- Tightened by hand, it pulls up the stud that clamps the rear of a lathe's tailstock to the bed.
- Stud: M20, upright, through a Ø20.2 hole.
- Seat, the datum: a flat iron face with a recess Ø26, 7 deep, round the stud.
- Room: a window, open to the rear, whose roof is 58 mm above the seat. The part has to go in through it.
- Handle: a bent steel rod Ø14, which enters radially 36 above the seat. The operator pulls it with up to 200 N, 245 mm from the stud, through 55°.
- Oily, with chips about. 120 a year.

The pull gives 200 N × 0.245 m = 49 N m, which on an M20 thread makes about 49/(0.2 × 0.020) = 12 kN of clamping force. The part needs a good thread, a broad seat and a firm hold on the rod. I turn it from C45 and blacken it.

The body is Ø50 and 48 mm high, threaded right through. Its shoulder round the Ø26 recess has 1,430 mm², so the iron sees under 9 MPa. A spigot, 6 mm long, sits in the recess and takes the sideways push of the lever off the stud.

Overall it is 54 mm high, so it still passes under the 58 mm roof with the spigot lifted clear.

The rod's hole is reamed 0.06 mm under size for a press fit. It goes 13 mm deep and stops 2 mm short of the thread.

CAD program (OpenSCAD, mm):

```openscad
// Lever nut.

$fn = 96;

RUN = 0.05;
DRIVEN = 0.06;
HANDLE_ROD = 14;

bore = 20;
spigot = 26 - RUN;
body = 50;
start = -6;
end = 48;
edge = 0.5;
eps = 0.01;

// A hole whose axis points outward along X, from radius r0 to r1.
module cross_hole(d, r0, r1, z) {
    translate([r0, 0, z])
        rotate([0, 90, 0])
            cylinder(d = d, h = r1 - r0 + eps);
}

difference() {
    // A profile of (radius, z), revolved about Z; both ends are chamfered.
    rotate_extrude()
        polygon([
            [bore / 2, start],
            [spigot / 2 - edge, start],
            [spigot / 2, start + edge],
            [spigot / 2, 0],
            [body / 2, 0],
            [body / 2, end - edge],
            [body / 2 - edge, end],
            [bore / 2, end]
        ]);

    cross_hole(HANDLE_ROD - DRIVEN, 12, 25, 36);
}
```
